- Winds a lap belt back onto its spool, and takes up slack while the belt is worn.
- Works over 10 turns of the spool. It needs at least 80 N mm with the belt stowed, and no more than 150 N mm with it fully out.
- Inner anchorage: an arbor 12 mm across, with a radial slot 1.2 mm wide that reaches in to 3.2 mm from the axis.
- Outer anchorage: a round case with a 47 mm bore. Its 1.5 mm wall has a gap 2.5 mm wide, open to the outside.
- Depth in the case: 10.35 mm between floor and film.
- Damp and dust can get in. No upkeep.
- 50,000 a year.

A flat spiral fits this short, wide room, and gives many turns at a nearly even torque. The depth sets the band's width at 10 mm. With a thickness of 0.25 mm and about 3.04 m of length, each turn adds 193,000 x 0.0130 x 6.28 / 3,040 = 5.2 N mm.

Ten turns therefore add 52 N mm. I set 85 N mm stowed, which gives 137 N mm drawn out. The stress is then 6 x 137 / (10 x 0.25²) = 1,315 MPa, high enough to call for hard-rolled 301 stainless, which also stands the damp.

Stowed, the band lies in 30 coils, most of them out against the case. Wound tight on the arbor the same length makes about 42, so there are 12 turns to use and the belt takes 10.

Both ends are simply formed. The inner one turns in on a 1.2 mm radius to a short tip in the arbor's slot. The outer one folds back through the gap, with a 4 mm tail outside the wall.

The model, in FreeCAD:

```python
"""Rewind spring."""

from math import asin, copysign, cos, degrees, radians, sin, tan
import FreeCAD as App
import Part
from FreeCAD import Vector

ARBOR_D = 12
BAND_T, BAND_W, BAND_COILS, BAND_PITCH, BAND_HOOK, BAND_TIP, BAND_TAIL = 0.25, 10, 30, 0.48, 1.2, 1.5, 4
CASE_BORE = 47


def polar(radius, angle):
    return Vector(radius * cos(radians(angle)), radius * sin(radians(angle)), 0)


def centre_line(start, heading, moves, aside=0):
    """The start, then the middle and end of each straight (a length) and arc (angle, radius; positive to the left)."""
    place = Vector(start)
    points = [place + polar(aside, heading + 90)]
    for move in moves:
        if isinstance(move, tuple):
            angle, radius = move
            turn = copysign(90, angle)
            centre = place + polar(radius, heading + turn)
            side_radius = radius - copysign(aside, aside * angle)
            points += [centre + polar(side_radius, heading - turn + part) for part in (angle / 2, angle)]
            place = centre + polar(radius, heading - turn + angle)
            heading += angle
        else:
            side = polar(aside, heading + 90)
            points += [place + polar(length, heading) + side for length in (move / 2, move)]
            place = place + polar(move, heading)
    return points


def draw(points, moves):
    """The edges along the points of a line."""
    edges = []
    for move, start, middle, end in zip(moves, points[0::2], points[1::2], points[2::2]):
        if isinstance(move, tuple):
            edges.append(Part.Arc(start, middle, end).toShape())
        else:
            edges.append(Part.LineSegment(start, end).toShape())
    return edges


def band(start, heading, moves, thickness):
    """The edge view of a strip that follows a centre line."""
    left, right = (centre_line(start, heading, moves, side * thickness / 2) for side in (1, -1))
    edges = draw(left, moves)
    edges.append(Part.LineSegment(left[-1], right[-1]).toShape())
    edges += draw(right[::-1], moves[::-1])
    edges.append(Part.LineSegment(right[0], left[0]).toShape())
    return Part.Face(Part.Wire(edges))


BAND_R0, BAND_R1 = (ARBOR_D + BAND_T) / 2, (CASE_BORE - BAND_T) / 2 - 0.25
BAND_ENTRY = degrees(asin(BAND_HOOK / (BAND_R0 - BAND_HOOK)))
BAND_START = Vector(0, BAND_HOOK / tan(radians(BAND_ENTRY)) - BAND_TIP, -BAND_W / 2)
BAND_PACK = BAND_R1 - BAND_PITCH * (BAND_COILS - 2)
BAND_RADII = [*(BAND_R0 + (BAND_PACK - BAND_R0) * half / 4 for half in range(1, 4)), *(BAND_PACK + BAND_PITCH * half / 2 for half in range(2 * BAND_COILS - 3))]
BAND_MOVES = [BAND_TIP, (-90 - BAND_ENTRY, BAND_HOOK), (BAND_ENTRY - 180, BAND_R0), *((-180, r) for r in BAND_RADII), (180, BAND_HOOK), BAND_TAIL]

spring = band(BAND_START, 90, BAND_MOVES, BAND_T).extrude(Vector(0, 0, BAND_W))

result = spring
Part.show(result)
```
